- Turns a steering fin from inside a dry hull; the outer end is in fresh water.
- Datum: the outer face of the outer bearing; positive is outward.
- Two bearings of 8 mm bore, 5 mm wide, from −5 to 0 and from −15 to −10 mm. A 1.5 mm spacer and a clip for a 6 mm groove follow on the inside.
- A rubber lip seal for a 10 mm shaft, from 0 to +4 mm. The shaft goes in from outside.
- Inner end at −23.2 mm: a coupling disc with a slot 4.1 mm wide, which reaches from −24.4 to −19.8 mm, drives it.
- Outer end: a flat steel plate lies on it, starting 2 mm off the axis, with M3 threads at +12.5 and +20.5 mm.
- Torque 1.5 N m; 118 N across the shaft at +27.5 mm if the fish is set down on its fin.
- Ten a year.

Seal track, bearing seats and clip groove must run true, so I turn them in one chucking. Stainless 303 cuts cleanly and resists fresh water.

The shaft is 8 mm through the bearings and 10 mm under the seal. That step stops on the outer bearing, and a small taper on it spreads the lip without cutting it. A groove of 6 mm holds the clip.

The fish's weight on the fin bends the shaft at the outer bearing's middle with 118 × 30 = 3.5 N m, or 70 MPa in 8 mm. The outer end is milled to a tongue 4 mm thick, for the plate to lie on. At its root 118 × 23.5 = 2.8 N m gives about 109 MPa. Both stay well under the steel's yield.

Two 3.2 mm holes let the M3 screws through. The inner end has a tang, also 4 mm thick and parallel to the tongue, with bevelled edges so that it finds the coupling's slot.

CAD program (build123d, mm):

```python
"""Fin shaft. z runs outward along its axis; the brief's datum, the outer face of the outer bearing, is at z = 68.5."""

from build123d import *

SMALL_DISC_S = 44.1
COUPLER_END_PLAY = 1.2
COUPLER_THICK = 4.6
TANG = 4
TANG_LEAD_IN = 0.5
JOURNAL_D, TRACK_D = 8, 10
SHAFT_START_S, TANG_END_S = SMALL_DISC_S + COUPLER_END_PLAY, SMALL_DISC_S + COUPLER_THICK + COUPLER_END_PLAY
SHOULDER_S, TONGUE_S, SHAFT_END_S = 68.5, 72.5, 93
CLIP_S = 51.2
CLIP_GROOVE_D = 6
CLIP_GROOVE = 0.8
TONGUE_THICK, TONGUE_SCREWS_S, TONGUE_HOLE_D = 4, (81, 89), 3.2
SIDES = (-1, 1)
UP, DOWN = (Align.CENTER, Align.CENTER, Align.MIN), (Align.CENTER, Align.CENTER, Align.MAX)
AFT = (1, 0, 0)
RIGHT = (0, 1, 0)


def facing(origin, way, across=None):
    """A place whose z points that way."""
    across = across or (RIGHT if abs(way[0]) > 0.9 else AFT)
    return Plane(origin, x_dir=across, z_dir=way).location


def bore(d, deep):
    Cylinder(d / 2, deep, align=DOWN, mode=Mode.SUBTRACT)


def lathe_section(profile):
    """A list of (radius, z) as a sketch to revolve about z."""
    with BuildSketch(Plane.XZ) as half:
        Polygon(*profile, align=None)
    return half.sketch


SHAFT_SIDE = [(JOURNAL_D / 2 - 0.3, SHAFT_START_S), (JOURNAL_D / 2, SHAFT_START_S + 0.3), (JOURNAL_D / 2, SHOULDER_S), (TRACK_D / 2 - 0.3, SHOULDER_S),
              (TRACK_D / 2, SHOULDER_S + 0.6), (TRACK_D / 2, SHAFT_END_S)]

with BuildPart() as shaft:
    revolve(lathe_section([(0, SHAFT_START_S), *SHAFT_SIDE, (0, SHAFT_END_S)]), Axis.Z)
    revolve(lathe_section([(CLIP_GROOVE_D / 2, CLIP_S), (TRACK_D, CLIP_S), (TRACK_D, CLIP_S + CLIP_GROOVE), (CLIP_GROOVE_D / 2, CLIP_S + CLIP_GROOVE)]),
            Axis.Z, mode=Mode.SUBTRACT)
    for across, start, end in ((TANG, SHAFT_START_S, TANG_END_S), (TONGUE_THICK, TONGUE_S, SHAFT_END_S)):
        with Locations(*((0, side * (across + TRACK_D) / 2, start) for side in SIDES)):
            Box(2 * TRACK_D, TRACK_D, end - start, align=UP, mode=Mode.SUBTRACT)
    with BuildSketch(Plane.YZ):  # the tang's lead-in
        with Locations(*((side * TANG / 2, SHAFT_START_S) for side in SIDES)):
            RegularPolygon(TANG_LEAD_IN, 4)
    extrude(amount=JOURNAL_D, both=True, mode=Mode.SUBTRACT)
    with Locations(*(facing((0, TRACK_D / 2, s), RIGHT) for s in TONGUE_SCREWS_S)):
        bore(TONGUE_HOLE_D, TRACK_D)

result = shaft.part
```
